This housing encloses a milling head's back gear. Datum: spindle axis at the lower joint, z up, x right, y back.

Below is a bowl, radius 102, with 9 mm holes at radius 86 (0, 140, 240 degrees) and 6 mm dowels, 7 proud, at radius 88 (60, 270). Cover its well, 35 across, at (-92, -12). On top, at z = 83, lies a plate with M6 clearance holes at radius 108 (35, 145, 225, 315) and dowel holes at (0, -115) and (0, 140).

A sleeve, 87.95 across and 59 long, slides from z = -4 down to -26. Its gear, 160 across, spans 52 to 78, or 30 to 56 when down. The countershaft stands at (0, 96), its 35 x 11 bearing at z = 12. A selector enters at 20 degrees, z = 21: hole 32, face at radius 122, two M4 screws 12.3 left of its axis and 17.6 above and below it, seen from outside. An M12 x 1 speed sensor points at the gear at 145 degrees, z = 54.

Tooth force 1.1 kN; grease inside; 300 a year.

It rides on a tilting head, so I cast it in A356, in sand at 300 a year. It is a pot open at the top: the gear and its sleeve lower straight in, and the core lifts out. The floor is 8 thick, the walls about 10.

The sleeve's 88 mm bore runs in a collar from z = -12 to 29. It ends 1 below the lowered gear. The sleeve keeps 33 mm of guidance when up and the full 41 when down.

The countershaft's seat is bored in the same casting as the sleeve's bore, which fixes the gears' centre distance. A rounded bay at the back makes room for it.

The lower joint has a round hole for one dowel and a slot 6.05 x 8 for the other, so small errors in their spacing don't jam it. M8 studs screw 17 deep into bosses; their nuts go on from below, and the closed housing lifts off whole. Sensor and selector get machined seats on the round wall.

CAD program (CadQuery, mm):

```python
"""Gear housing. The spindle is the z axis; the lower joint, the brief's z = 0, lies at z = 167 here."""

import math
import cadquery as cq

RUN = 0.05  # play of a running fit, off the shaft
DOWEL_HOLE = 5.98
DRAFT, STOCK = 1.5, 4  # of sand castings: degrees, and stock for machining


def polar(r, angle):
    return r * math.cos(math.radians(angle)), r * math.sin(math.radians(angle))


def facing(r, angle, z):
    """A plane that faces outward at this radius, angle and height, with its y upward."""
    return cq.Plane((*polar(r, angle), z), (*polar(1, angle + 90), 0), (*polar(1, angle), 0))


def outline(points):
    """A closed sketch through corners (u, v) or (u, v, radius)."""
    sketch = cq.Sketch().polygon([p[:2] for p in points + points[:1]])
    for u, v, radius in (p for p in points if len(p) > 2):
        sketch = sketch.reset().vertices(cq.NearestToPointSelector((u, v, 0))).fillet(radius)
    return sketch.reset()


def both_sides(half):
    """A whole outline from its half at u > 0."""
    return half + [(-p[0], *p[1:]) for p in reversed(half)]


def rods(plane, d, start, end, at=((0, 0),)):
    """Cylinders along the normal of a plane."""
    return cq.Workplane(plane).workplane(offset=start).pushPoints(list(at)).circle(d / 2).extrude(end - start)


def turned(points, at=(0, 0)):
    """A profile of (radius, z) revolved about a vertical axis."""
    return cq.Workplane("XZ", origin=(*at, 0)).placeSketch(outline(points)).revolve(360, (0, 0, 0), (0, 1, 0))


PITCH = {4: 0.7, 6: 1, 8: 1.25}


def tap(plane, d, length, at=((0, 0),), seat=0):
    """Tapped holes for screws whose heads sit at this height over the plane, with the core hole beyond the thread."""
    pitch = PITCH[d]
    thread = rods(plane, d, seat - length - 1.5 * pitch, seat + 1, at)
    return thread.union(rods(plane, d - pitch, seat - length - 4 * pitch, seat, at))


OIL_WAY = 4
TAKE_OFF_APART = (1.25 * 17 + 39) / 2
FEED_X = -92
FEED_BEVEL_TEETH = 25
CHANGE_MODULE = 1
CHANGE_TEETH = (16, 24, 32)
CHANGE_ANGLE = 9 * 360 / FEED_BEVEL_TEETH
CHANGE_OFFSET = polar(CHANGE_MODULE * CHANGE_TEETH[1], CHANGE_ANGLE)
OUTPUT_AT = (FEED_X, CHANGE_OFFSET[1] - TAKE_OFF_APART)
WELL_D = 35
SELECTOR_D = 54
SELECTOR_HOLE = 32
RANGE_ANGLE, RANGE_R, RANGE_Z = 20, 122, 188
RANGE_THROW = 13
SELECTOR = facing(RANGE_R, RANGE_ANGLE, RANGE_Z)
SELECTOR_SCREWS_AT = [polar(21.5, a) for a in (125, 235)]
BOWL_R = 102
BOWL_Z = (101, 167)
FRONT_PAD_W = 60  # a flat pad runs down the front of gear housing and bowl
TOP_BOLT_R, TOP_BOLT_DEPTH = 86, 17
TOP_BOLT_ANGLES = (0, 140, 240)  # the rear one stands to the left, where a spanner reaches its nut from the side
BOWL_POSTS, BOWL_POST_R, HOUSING_DOWEL, BOWL_DOWEL_DEPTH = (60, 270), 88, (6, 20), 13
BOWL_DOWELS = [polar(BOWL_POST_R, a) for a in BOWL_POSTS]
GEAR_MODULE, BULL_TEETH, COUNTER_TEETH = 2, 78, 18
COUNTER_Y = GEAR_MODULE * (BULL_TEETH + COUNTER_TEETH) / 2
GEAR_CASE_Z, GEAR_CASE_R, GEAR_FLOOR, COUNTER_FOOT, PLATE_T = (BOWL_Z[1], 250), 118, 175, 179, 14
SLEEVE_D = 88
BULL_Z = (219, 245)
PLATE_TOP = GEAR_CASE_Z[1] + PLATE_T
COUNTER_PINION = (BULL_Z[0] - 22, BULL_Z[0] - 9)
PLATE_SCREWS_AT = [polar(108, a) for a in (35, 145, 225, 315)]
CASE_DOWELS = [(0, y) for y in (-115, 140)]
DOWEL_SLOT = (HOUSING_DOWEL[0] + RUN, 8)  # the upper piece takes the first dowel of a pair in a hole, and the second in a slot that points at it
BOWL_SLOT_ROOF = GEAR_CASE_Z[0] + HOUSING_DOWEL[1] - BOWL_DOWEL_DEPTH + 1
GEAR_NIPPLE = facing(COUNTER_Y + 49, 90, sum(COUNTER_PINION) / 2)
SPEED_SENSOR = facing(GEAR_MODULE * (BULL_TEETH + 2) / 2 + 1, 145, BULL_Z[0] + 2)
SENSOR_SEAT = 35


def dowel_slot(pair, start, end):
    """The slot round the second dowel of a pair."""
    (first, second), (width, length) = pair, DOWEL_SLOT
    plane = cq.Plane((*second, start), (first[0] - second[0], first[1] - second[1], 0), (0, 0, 1))
    return cq.Workplane(plane).rect(length, width).extrude(end - start).edges("|Z").fillet(2.5)


def gear_housing_core():
    low, top = GEAR_CASE_Z
    return (
        turned([(0, low - 40), (SLEEVE_D / 2 - 6, low - 40), (SLEEVE_D / 2 - STOCK, low - 14), (SLEEVE_D / 2 - STOCK, 196), (SLEEVE_D / 2 + 8, 196), (SLEEVE_D / 2 + 9, GEAR_FLOOR, 4),
                (100, GEAR_FLOOR, 4), (101, 200), (107, 206), (108, top + 3), (104, top + 30), (0, top + 30)])
        .cut(rods("XY", 20, GEAR_FLOOR, top + 3, PLATE_SCREWS_AT))
        .cut(rods("XY", 18, low, low + TOP_BOLT_DEPTH + 1, [polar(TOP_BOLT_R, a) for a in TOP_BOLT_ANGLES]))
        .cut(rods("XY", 56, GEAR_FLOOR, 190, [(0, COUNTER_Y)]))
        .union(turned([(0, 190), (29, 190, 3), (31, top + 3), (28, top + 30), (0, top + 30)], (0, COUNTER_Y + 6)))
    )


def gear_housing_casting():
    """It parts just over the top's machined face."""
    (low, top), parting = GEAR_CASE_Z, GEAR_CASE_Z[1] + 1
    boss = (
        cq.Workplane("YZ", origin=(104, 0, 0))
        .placeSketch(outline(both_sides([(28, RANGE_Z - 28, 27), (29.5, RANGE_Z + 29), (30, parting), (29.5, top + 3)])))
        .extrude(RANGE_R + 5 - 104)
        .intersect(
            cq.Workplane("XZ")
            .polyline([(107, RANGE_Z - 28), (RANGE_R + 1.6, RANGE_Z - 28), (RANGE_R + 3.5, parting), (RANGE_R + 3, top + 3), (105, top + 3)])
            .close()
            .extrude(35, both=True)
        )
        .rotate((0, 0, 0), (0, 0, 1), RANGE_ANGLE)
    )
    front_pad = (
        cq.Workplane("XY")
        .placeSketch(cq.Sketch().rect(FRONT_PAD_W, 32).vertices().fillet(4).reset())
        .extrude(parting - low - 3, taper=DRAFT)
        .mirror("XY")
        .translate((0, -106, parting))
    )
    return (
        turned([(0, low - 14), (SLEEVE_D / 2 + 10, low - 14), (SLEEVE_D / 2 + 11, low - 2.5), (102, low - 2.5), (103.5, low + 0.5), (110, low + 0.5, 3), (112, 196),
                (GEAR_CASE_R - 1.4, 198, 2), (GEAR_CASE_R, parting), (GEAR_CASE_R - 0.5, top + 3), (0, top + 3)])
        .union(turned([(0, low + 0.5), (42, low + 0.5, 6), (46, parting), (45.5, top + 3), (0, top + 3)], (0, COUNTER_Y + 6)))
        .union(turned([(0, low - 2.5), (WELL_D / 2 + 5, low - 2.5), (WELL_D / 2 + 6, 202), (0, 202)], OUTPUT_AT))
        .union(front_pad)
        .union(boss)
        .cut(gear_housing_core())
    )


low, top = GEAR_CASE_Z
range_plane = cq.Plane((0, 0, 0), (*polar(1, RANGE_ANGLE), 0), (0, 0, 1))
underside = cq.Plane((0, 0, low), (1, 0, 0), (0, 0, -1))

case = (
    gear_housing_casting()
    .intersect(cq.Workplane(origin=(0, 0, low - 12)).box(320, 320, top - low + 12, centered=(True, True, False)))
    .cut(cq.Workplane(origin=(0, 0, low - 15)).circle(BOWL_R + 3).circle(SLEEVE_D / 2 + 8).extrude(15))
    # bores
    .cut(rods("XY", SLEEVE_D, low - 15, 200))
    .cut(rods("XY", 35, COUNTER_FOOT, 192, [(0, COUNTER_Y)]))
    .cut(rods("XY", 28, COUNTER_FOOT - 3, COUNTER_FOOT, [(0, COUNTER_Y)]))
    .cut(rods("XY", WELL_D + 17, 160, low, [OUTPUT_AT]))
    .cut(rods(SELECTOR, SELECTOR_D + 6, 0, 6))
    .cut(rods(SELECTOR, SELECTOR_HOLE, 36 - RANGE_R, 0))
    .cut(rods(range_plane, 18, RANGE_Z - SELECTOR_HOLE / 2 - 1, 200, [(SLEEVE_D / 2 + 3, RANGE_THROW - 2)]))
    .cut(rods(SPEED_SENSOR, 22, SENSOR_SEAT, SENSOR_SEAT + 5))
    .cut(rods(SPEED_SENSOR, 12, 0, SENSOR_SEAT))
    .cut(rods(GEAR_NIPPLE, 14, 0, 3))
    # dowels
    .cut(rods("XY", HOUSING_DOWEL[0], low, GEAR_FLOOR + 2, BOWL_DOWELS[:1]))
    .cut(rods("XY", DOWEL_HOLE, top - HOUSING_DOWEL[1] / 2 - 1, top, CASE_DOWELS))
    .cut(dowel_slot(BOWL_DOWELS, low, BOWL_SLOT_ROOF))
    # oil way and threads
    .cut(rods(GEAR_NIPPLE, OIL_WAY, -18, 1))
    .cut(tap("XY", 6, 25, PLATE_SCREWS_AT, PLATE_TOP))
    .cut(tap(underside, 8, TOP_BOLT_DEPTH, [polar(TOP_BOLT_R, -a) for a in TOP_BOLT_ANGLES]))
    .cut(tap(SELECTOR, 4, 12, SELECTOR_SCREWS_AT, 6))
    .cut(tap(GEAR_NIPPLE, 6, 5))
)

result = case
```
